- This rail ties a front upright to a rear upright in the handle frame of a mobile welding cart.
- The uprights are 38.1 mm square with 4 mm corner radii, and their facing sides are 377.5 mm apart. The rail is welded between them.
- Welding all round shuts the rail's ends, so it needs a vent, in the wall that faces outward from the cart.
- Two rails sit low and carry the side edges of a shelf with a 45 kg power source. Each takes half: 221 N, spread along its length.
- Two sit at the top. Each passes up to 200 N of push from the rear upright to the front one.
- The top pair is within reach of hands, so no sharp edges.
- All four places take the same part: 1,200 a year, for indoor use.

Neither load is large. The shelf bends a lower rail by 221 x 377.5 / 8 = 10,400 N mm, which is 3 MPa in a square tube of 38.1 x 2.1 mm. Size therefore follows the joint: a rail as wide as the uprights lies flush with them, can be welded all round and offers the shelf a flat seat.

The rail is S235 tube, sawn square to 377.5 mm. Butt joints are enough: the rail's top and bottom walls meet the flat of each upright, and at its two side walls the weld fills the gap that the upright's corner radius leaves, 0.5 mm at the inside of the wall and 4 mm at the outside. Square cuts are quicker than mitres at 1,200 a year. The tube's 4 mm corner radius is kind to hands. Two 9 mm holes, 240 mm apart, go through one wall and let hot air out during welding. Plainly drilled, their rims would be sharp, and on the top pair hands reach them: both have a 0.5 mm chamfer on the outside.

The model, in CadQuery:

```python
"""Handle side rail."""

import cadquery as cq

LENGTH = 1300
RAIL = 50.8
POST = 38.1
HANDLE_WALL = 2.1
TUBE_R = 4
HANDLE_YS = (859, LENGTH - RAIL / 2)
SIDE_RAIL_HOLE = 120
RIM = 0.5  # chamfer on the outside of each vent hole, for hands


def square_tube(size, wall, long):
    inside = size - 2 * wall
    bore = cq.Workplane("XY").box(inside, inside, long).edges("|Z").fillet(TUBE_R - wall)
    return cq.Workplane("XY").box(size, size, long).edges("|Z").fillet(TUBE_R).cut(bore)


HANDLE_DEEP = HANDLE_YS[1] - HANDLE_YS[0] - POST

long = HANDLE_DEEP
holes = [(0, -SIDE_RAIL_HOLE), (0, SIDE_RAIL_HOLE)]
d = 9

tube = square_tube(POST, HANDLE_WALL, long)
tube = (
    tube.copyWorkplane(cq.Workplane("YZ", origin=(POST / 2, 0, 0)))
    .pushPoints(holes)
    .cskHole(d, d + 2 * RIM, 90, depth=POST / 2)
)

result = tube
```
